An air regulator has to hang behind and below the valve box of a soldering machine. Please design what holds it.

The box's rear wall is 1.5 steel, about 100 high, and is painted after assembly. It is bent up from the box's floor with an outside radius of 3. The regulator has a 40 mm square body with an M30 neck on top, 11 long. It comes up from below and is held by a panel nut, 6 thick and 35 across flats. The face that it hangs from must be 66 below the box's underside, with the neck's axis 27 behind the wall.

Regulator and check valve weigh about 0.3 kg. The shop air line is attached 17 below the hanging face and 50 to one side of the neck, and somebody will tug at it: reckon with 50 N to the rear. 400 machines a year, one in each.

The tug decides this part. Where the flat of the box's wall begins, 3 above its underside, it acts with a lever of 66 + 17 + 3 = 86 mm, which makes 4.3 N m. Further down the lever gets shorter. So the wall tapers, from 66 wide at the top to 40 at the bottom. In 2 mm sheet it is about 58 wide where it meets the box, and the stress there is about 110 MPa, plus at most 50 MPa of shear from the side offset; S355 bears 355.

It is one angle, laser-cut with a single bend. The upper 27 mm lies flat on the box, above its bend, and is spot-welded, then painted with it.

The foot is 40 wide, like the regulator's body, and 48 long. Its 30.5 hole leaves 4.7 at each side and 5.7 at the end. The nut's corners stay about 3 mm clear of the bend, and the neck has thread enough for 2 mm of sheet and the nut.

The model, in build123d:

```python
"""Regulator hanger.

The solid's heights are measured from the face that the regulator hangs from, 66 below the box's underside; REGULATOR_Z and HANGER_TOP are
measured from that underside. Y runs rearward from the outside of the box's rear wall, and X is measured from the neck's axis.
"""

import math
from typing import NamedTuple
from build123d import *

REAR = (0, 1, 0)
UP = (0, 0, 1)
DOWN = (0, 0, -1)
ORIGIN = (0, 0, 0)
DRILL_POINT, LEAD_IN = 140, 0.4


class Bore(NamedTuple):
    """A hole from its mouth along a way. A blind one ends in the drill's point unless it is flat."""
    at: tuple
    along: tuple
    d: float
    depth: float
    through: bool = True
    tap: int = 0
    tap_depth: float = 0
    seat_d: float = 0
    seat_depth: float = 0
    ream: bool = False
    flat: bool = False
    sink_d: float = 0
    sink_angle: float = 90


def plain(d, spots, along, depth, **more):
    return [Bore(spot, along, d, depth, **more) for spot in spots]


SHEET = 1.5
HANGER_SHEET = 2
REGULATOR_Y = 27
REGULATOR_Z = -66
REGULATOR_NECK = 30
HANGER_TOP, HANGER_TOP_W, HANGER_W, HANGER_FOOT = 30, 66, 40, 48


def spin(outline, start=ORIGIN, along=UP, mode=Mode.ADD):
    """Revolves (diameter, distance) points about a line."""
    points = [(0, outline[0][1]), *((d / 2, z) for d, z in outline if d), (0, outline[-1][1])]
    frame = Plane(origin=start, z_dir=along)
    with BuildSketch(Plane(origin=start, x_dir=frame.x_dir, z_dir=-frame.y_dir)) as half:
        Polygon(*points, align=None)
    revolve(half.sketch, Axis(start, along), mode=mode)


def drill(bores):
    """Cuts a list of holes, with their counterbores, threads and lead-ins."""
    for bore in bores:
        if bore.tap and bore.through:
            steps = [(bore.tap, 0), (bore.tap, bore.depth)]
        elif bore.tap or bore.seat_d:
            wide, deep = bore.tap or bore.seat_d, bore.tap_depth or bore.seat_depth
            steps = [(wide, 0), (wide, deep), (bore.d, deep), (bore.d, bore.depth)]
        elif bore.sink_d:
            steps = [(bore.sink_d, 0), (bore.d, (bore.sink_d - bore.d) / 2 / math.tan(math.radians(bore.sink_angle / 2))), (bore.d, bore.depth)]
        elif bore.ream:
            steps = [(bore.d + 2 * LEAD_IN, 0), (bore.d, LEAD_IN), (bore.d, bore.depth)]
        else:
            steps = [(bore.d, 0), (bore.d, bore.depth)]
        if not bore.through and not bore.flat:
            steps.append((0, bore.depth + bore.d / 2 / math.tan(math.radians(DRILL_POINT / 2))))
        spin(steps, bore.at, bore.along, Mode.SUBTRACT)


def flange(start, end, out, up, height, sheet=SHEET):
    """A square bend and its leg. It begins at an edge of the sheet's outer face, runs on along out, and turns to up."""
    run = Vector(end) - Vector(start)
    with BuildSketch(Plane(origin=start, x_dir=out, z_dir=Vector(out).cross(Vector(up)))) as section:
        with Locations((0, 2 * sheet)):
            Circle(2 * sheet)
            Circle(sheet, mode=Mode.SUBTRACT)
        Rectangle(2 * sheet, 2 * sheet, align=Align.MIN, mode=Mode.INTERSECT)
        with Locations((sheet, 2 * sheet)):
            Rectangle(sheet, height - 2 * sheet, align=Align.MIN)
    extrude(section.sketch, run.length, dir=run.normalized())


with BuildPart() as hanger:
    with BuildSketch(Plane.XZ):
        root, top = 2 * HANGER_SHEET, HANGER_TOP - REGULATOR_Z
        Polygon((-HANGER_W / 2, root), (HANGER_W / 2, root), (HANGER_TOP_W / 2, top), (-HANGER_TOP_W / 2, top), align=None)
    extrude(amount=-HANGER_SHEET)
    flange((-HANGER_W / 2, 0, root), (HANGER_W / 2, 0, root), DOWN, REAR, HANGER_FOOT, HANGER_SHEET)
    drill(plain(REGULATOR_NECK + 0.5, [(0, REGULATOR_Y, 0)], UP, HANGER_SHEET))

result = hanger.part
```
